- Sits between the front lip of a circuit board's bracket and the gearhead housing below, so that the lip rests without rattling or scratching.
- Lip: 2 mm sheet, 52 mm wide, pointing straight down. Its lower edge is 2 mm above the housing's flat top.
- An M6 oil plug lies flush in that top, under the trim, 12 mm from the middle of its length.
- The bracket is screwed on only by its two legs, about 55 mm behind the lip.
- The straight part of the lip is 5 mm high; above it the sheet bends away.
- It is pressed when somebody plugs in a connector, and shaken by a stepper motor.
- It must stay on the lip when the bracket is taken off, and go on by hand.
- Dry, warm, a little oil.
- 400 a year.

A U-shaped channel pushed over the edge needs no holes and stays with the bracket. Its slot is 1.8 mm wide for the 2 mm sheet, so the rubber grips by itself.

The floor of the U is 2.5 mm thick, 0.5 mm more than the gap to the housing. A floor of 2 mm would fill that gap exactly, with nothing left to press the lip down: half a degree too little in the bend of the bracket's legs lifts the lip 55 mm x tan 0.5° = 0.5 mm, and it would rattle. Over the thicker floor the thin bracket springs the lip down, if its bend is true within half a degree, which is asked of the bracket's designer, and it is pushed down while its screws are drawn. The push matters: the M4 screws have 0.25 mm of play all round in their 4.5 mm holes, and at half a degree too little that 0.25 mm is all the spring that is left. The slot is 5 mm deep: it covers the whole straight part of the lip and ends where the bend begins. Walls of about 1.7 mm make the profile 5.2 mm wide, a steady foot for a thin edge. The tips taper outside, and the lower edges are chamfered.

The section is the same all along, so it is extruded and simply cut to 52 mm, the width of the lip. EPDM stands the warmth and stays springy. Oil would swell it in time, which is acceptable for a trace on a dry outer face. The oil plug lies right under it, though, so the plug must be tight and wiped dry before the bracket goes on, and a trim that has swollen there is replaced.

CAD program (build123d, mm):

```python
"""Edge trim."""

from build123d import *

FRAME = 62
SHEET = 2
BEND_R = 2
DECK_Z = 73
LIP_W = 52
LIP_Z = 64
TRIM_WALL = 1.6
LIP_PRESS = 0.5  # the floor is this much thicker than the gap under the lip, so that the bracket springs the lip down
BEND_Z = DECK_Z - SHEET - BEND_R


def trim_section():
    """A U that grips the lip and stands on the gearhead housing, whose top is y = 0 here; y points up, and the trim's length runs along z.
    FRAME, DECK_Z and LIP_Z are heights over the housing's underside."""
    out, slot, floor, top = SHEET / 2 + TRIM_WALL, SHEET / 2 - 0.1, LIP_Z - FRAME + LIP_PRESS, BEND_Z - FRAME + LIP_PRESS
    half = [(out - 0.8, 0), (out, 0.8), (out, top - 1.5), (slot + 0.5, top), (slot, top), (slot, floor)]
    return half + [(-x, z) for x, z in half[::-1]]


with BuildPart() as trim:
    with BuildSketch():
        Polygon(*trim_section(), align=None)
    extrude(amount=LIP_W)

result = trim.part
```
